A film sensor on an exoskeleton's foot plate feels when the wearer's heel is down, and it needs a cover that the shoe can stand and scrub on. From the ankle hinge's middle, the sensor's 18 mm disc is centred 95 mm inboard and 40 mm behind; its flat tail runs outward and back to a plug housing whose front face is 78 mm behind. Disc and tail lie in the cut-out of a 0.5 mm plastic shim that spans 24 to 134 mm inboard and 10 to 77.6 mm behind. The disc is 0.6 mm thick, so it stands 0.1 mm proud. The ankle bracket's side is 20 mm inboard. The heel presses with up to 900 N, and some of that must still reach the film. Twenty covers a year are wanted.

Some of the heel's force has to pass through to a disc that stands only 0.1 mm above its surroundings. A hard cover would bridge it unevenly; soft rubber settles over the step and presses on both disc and shim. It also grips the shoe.

I cut it from 2 mm sheet as a plain rectangle of 110 × 67.6 mm with 3 mm corners, the same as the shim. The heel stands on only part of it: over about 60 × 60 mm, 900 N is 0.25 MPa, still little for rubber. The size covers the disc and the tail right up to the plug housing, with 0.4 mm to spare there and 4 mm to the ankle bracket.

It is glued to the shim alone. Most of the scrubbing then goes into the shim, though friction under the heel still passes a little to the disc, and a worn pad can be peeled off without tearing the sensor. How much force reaches the film has to be tested with a wearer.

The part in build123d (millimetres):

```python
"""Heel pad. Covers sensor and tail. It is glued to the shim alone, and keeps the shoe and most grit off the film.
Origin at mid-thickness, straight below the ankle hinge's middle; X points outward, Y to the rear."""

from build123d import *

HEEL_PAD = (-134, -24, 10, 77.6)
HEEL_PAD_T = 2


def slab(plane, u0, u1, v0, v1, r=0):
    with BuildSketch(plane) as s:
        with Locations(((u0 + u1) / 2, (v0 + v1) / 2)):
            RectangleRounded(u1 - u0, v1 - v0, r) if r else Rectangle(u1 - u0, v1 - v0)
    return s.sketch


with BuildPart() as p:
    extrude(slab(Plane.XY, *HEEL_PAD, 3), HEEL_PAD_T / 2, both=True)

result = p.part
```
